This plate carries a ball screw axis and bolts to a flat machine bed. Datum: x = 0 at mid-length, y = 0 on the guide rail's centreline.

- Steel rail, 1,006 x 15 mm, x −521 to 485: 17 M4 screws, 60 mm apart from x −498; 4 mm side pins at (−399, 9.5) and (466, 9.5).
- Idle stand: M6 at (−430, 27), (−430, 53); 4 mm pins at (−418, 26), (−418, 54).
- Drive stand: M6 at x 306 and 343, y 26 and 58; 4 mm pins at (282, 42), (360, 42).
- Bed screws, M6: (−543, 16), (−543, 46), (−522, 51), (445, 51), (512, 51), (538, 57), (538, 33). Countersunk M5: (194, 29).
- Thrust: 540 N along x, 62 mm above the plate.
- Rail and stands must align without setting.
- Dry hall, 10 to 35 °C, light oil mist.
- Below 5.5 kg; 50 a year.

The rail is steel, so the plate is too. Aluminium would grow 0.28 mm more over 25 K and bow the pair. S235 is enough because the bed backs the plate.

The outline is 1,100 x 80 mm with 10 mm corners, which covers the outermost bed screws. It is laser-cut, then ground on both faces to 7 mm, because rail and stands take their height from it. That thickness gives M6 more than one diameter of thread and keeps the mass at 4.8 kg.

Alignment lies in the six pin holes. They are reamed in one jig to 3.97 mm, a press fit for 4 mm pins, with a 0.3 mm lead-in. The rail is pushed against its two pins, 865 mm apart, and the stands drop onto theirs.

Rail and stand screws have threads in the plate; the M6 bed screws pass through 6.6 mm holes and the M5 one through a countersunk 5.5 mm hole. Nickel plating protects it from the hall's air.

CAD program (CadQuery, mm):

```python
"""Base plate."""

import cadquery as cq

CLEARANCE = {2: 2.2, 2.5: 2.7, 3: 3.4, 4: 4.5, 5: 5.5, 6: 6.6}
DOWEL_D = 4
DOWEL_TIGHT = 3.97
LEAD_IN, PIN_LEAD_IN = 0.5, 0.3
BASE_L, BASE_W, BASE_R, BASE_FRONT = 1100, 80, 10, -10
BASE_T = 7
HOST_HOLES = [(-543, 16), (-543, 46), (-522, 51), (445, 51), (512, 51), (538, 57), (538, 33)]  # for M6
SUNK_HOLE, SUNK_D = (194, 29), 11.2  # for ISO 10642, M5
RAIL_X = -18
RAIL_W = 15
RAIL_PITCH, RAIL_SCREWS = 60, 17
RAIL_HOLES = [(RAIL_X + RAIL_PITCH * (k - RAIL_SCREWS // 2), 0) for k in range(RAIL_SCREWS)]
RAIL_PINS = [(x, (RAIL_W + DOWEL_D) / 2) for x in (-399, 466)]
AXIS_Y = 34
IDLE_X, DRIVE_X = -390, 276
STAND_T = 12
DRIVE_W = 60
DRIVE_L = 90
LEG_FRONT = -14  # front edge of the stands' feet, in y from the screw's axis
IDLE_SCREWS = [(-40, y) for y in (-7, 19)]
DRIVE_SCREWS = [(x, y) for x in (30, 67) for y in (-8, 24)]
FOOT_MIDDLE = (LEG_FRONT + DRIVE_W / 2) / 2
IDLE_DOWELS = [(-28, y) for y in (-8, 20)]
DRIVE_DOWELS = [(x, FOOT_MIDDLE) for x in (STAND_T / 2, DRIVE_L - STAND_T / 2)]
STAND_SCREWS = [(face + x, AXIS_Y + y) for face, holes in ((IDLE_X, IDLE_SCREWS), (DRIVE_X, DRIVE_SCREWS)) for x, y in holes]
IDLE_PINS = [(IDLE_X + x, AXIS_Y + y) for x, y in IDLE_DOWELS]
DRIVE_PINS = [(DRIVE_X + x, AXIS_Y + y) for x, y in DRIVE_DOWELS]

plate = (
    cq.Workplane("XY", origin=(0, BASE_FRONT, 0))
    .box(BASE_L, BASE_W, BASE_T, centered=(True, False, False))
    .edges("|Z")
    .fillet(BASE_R)
    .faces(">Z")
    .workplane(origin=(0, 0, BASE_T))
    .pushPoints(HOST_HOLES)
    .cskHole(CLEARANCE[6], CLEARANCE[6] + 2 * LEAD_IN, 90)
    .pushPoints([SUNK_HOLE])
    .cskHole(CLEARANCE[5], SUNK_D, 90)
    .pushPoints(RAIL_HOLES)
    .hole(4)
    .pushPoints(STAND_SCREWS)
    .hole(6)
    .pushPoints(RAIL_PINS + IDLE_PINS + DRIVE_PINS)
    .cskHole(DOWEL_TIGHT, DOWEL_TIGHT + 2 * PIN_LEAD_IN, 90)
)

result = plate
```
